One turning pin must swing both arms of a toy robot, one up while the other goes down. Design the rocker between them. The origin is on its pivot, Y points rearward and Z up, in mm.

- Pivot: a fixed 5 mm plastic post along Y, with 4.4 of length between its foot and a washer.
- Input: an upright 3 mm pin circling at a radius of 3 about the line x 0, y -3, at 52 rpm. It is free from z -22.4 to -16.5.
- Outputs: 4.4 mm balls at x ±20, y 0, z 0, on 12 mm levers that turn about X. Each must swing at least 12° either way.
- If a child holds both arms, each ball resists with 3.3 N.
- It is pushed on from behind, without anyone seeing where the pin stands.
- Light grease; 200,000 a year.

The pin moves sideways by 3 mm, so the rocker needs a tail that follows it and two arms that lift the balls. I place the contact at z -19, within the pin's free length. The levers then swing asin(3/19 × 20/12) = 15°, which leaves room for play.

The pin also moves fore and aft by 3 mm. Two round prongs therefore point forward and straddle it with 0.2 to 0.3 mm of total play over its whole circle. Their last 2.5 mm taper to 1 mm tips, which helps them find the pin as the rocker is pushed on. At the side of its circle, though, the pin stands at x ±3 and meets a tip at ±3.15 head-on. So the tail is rocked lightly while it is pushed, and tried by hand before the washer goes on: a pin between the prongs leaves it only slight play, but a pin outside them lets it swing away freely. The rocker is then pulled off and pushed on again. With both arms held, the pin presses with 2 × 3.3 × 20/19 = 7 N. On a 3 mm prong, 5 mm from its root, that gives about 13 MPa. The leg of the tail that carries the prong is loaded more: its section of 2.5 × 2 mm is twisted by 7 × 6 = 42 N mm, which gives 42 / (0.22 × 2.5 × 2²) = 19 MPa of shear. Acetal yields in shear at about twice that.

Acetal suits this: it slides well and bears repeated bending. It is moulded as a 2 mm T-shaped plate with a 4 mm hub, bored 5.2. Open forks 4.7 mm wide take the balls.

The model, in FreeCAD:

```python
"""Yoke. A T that rocks about Y: two pointed prongs straddle the turning pin, and a fork at each end takes the ball of a lever."""

import FreeCAD as App
import Part
from FreeCAD import Vector

SIDES = (-1, 1)
THIN = 1.6
LEAD_IN = 0.3
TURRET_Y = -15
THROW, YOKE_TAIL, YOKE_HALF, LEVER = 3, 19, 20, 12
YOKE_DEPTH, YOKE_POST_D, CRANK_PIN_D, BALL_D = 4, 5, 3, 4.4
PRONG_TIP_D, PRONG_TAPER = 1, 2.5


def span(middle, size):
    return middle - size / 2, middle + size / 2


def both_sides(half):
    """A closed outline from its right half."""
    return [*half, *((-x, z) for x, z in reversed(half))]


def pad(corners, start, end):
    """An outline drawn along Y from start to end."""
    points = [Vector(x, start, z) for x, z in corners]
    face = Part.Face(Part.makePolygon(points + points[:1]))
    return face.extrude(Vector(0, end - start, 0))


def block(us, vs, start, end, r):
    """A rectangular pad between the limits us and vs, with rounded corners."""
    box = Part.makeBox(abs(us[1] - us[0]), end - start, vs[1] - vs[0], Vector(min(us), start, vs[0]))
    return box.makeFillet(r, [e for e in box.Edges if e.BoundBox.YLength > (end - start) / 2])


def peg(at, d, start, end):
    """A round boss or hole along Y."""
    return Part.makeCylinder(d / 2, abs(end - start), Vector(at[0], start, at[1]), Vector(0, end - start, 0))


def bore(at, d, mouth, end):
    """A hole from its mouth to its end, with a lead-in chamfer."""
    lead_in = Part.makeCone(d / 2 + LEAD_IN, d / 2, LEAD_IN, Vector(at[0], mouth, at[1]), Vector(0, end - mouth, 0))
    return peg(at, d, mouth, end).fuse(lead_in)


prong, fork, bar, reach = CRANK_PIN_D + 0.15, BALL_D / 2 + 0.15, 3, TURRET_Y + LEVER - THROW - 0.3

tail = [(prong - 0.9, -YOKE_TAIL + 4), (prong - 0.9, -YOKE_TAIL), (prong + 1.3, -YOKE_TAIL), (prong + 2.4, -YOKE_TAIL + 5), (bar, -YOKE_TAIL + 9), (bar, -6), (6, -bar), (YOKE_HALF - 4, -bar), (YOKE_HALF - 4, bar)]
yoke = pad(both_sides(tail), -1, 1)
yoke = yoke.fuse(peg((0, 0), YOKE_POST_D + 0.2 + 2 * THIN, *span(0, YOKE_DEPTH)))
for s in SIDES:
    yoke = yoke.fuse(block((s * (YOKE_HALF - 4.8), s * (YOKE_HALF + 2.6)), span(0, 2 * fork + 3.6), *span(0, YOKE_DEPTH), r=0.8))
    yoke = yoke.cut(block((s * (YOKE_HALF - 3), s * (YOKE_HALF + 4)), span(0, 2 * fork), *span(0, YOKE_DEPTH), r=0.5))
    yoke = yoke.fuse(peg((s * prong, -YOKE_TAIL), CRANK_PIN_D, 1, reach))
    yoke = yoke.fuse(Part.makeCone(CRANK_PIN_D / 2, PRONG_TIP_D / 2, PRONG_TAPER, Vector(s * prong, reach, -YOKE_TAIL), Vector(0, -1, 0)))
yoke = yoke.cut(bore((0, 0), YOKE_POST_D + 0.2, *span(0, YOKE_DEPTH)))

result = yoke.removeSplitter()
Part.show(result)
```
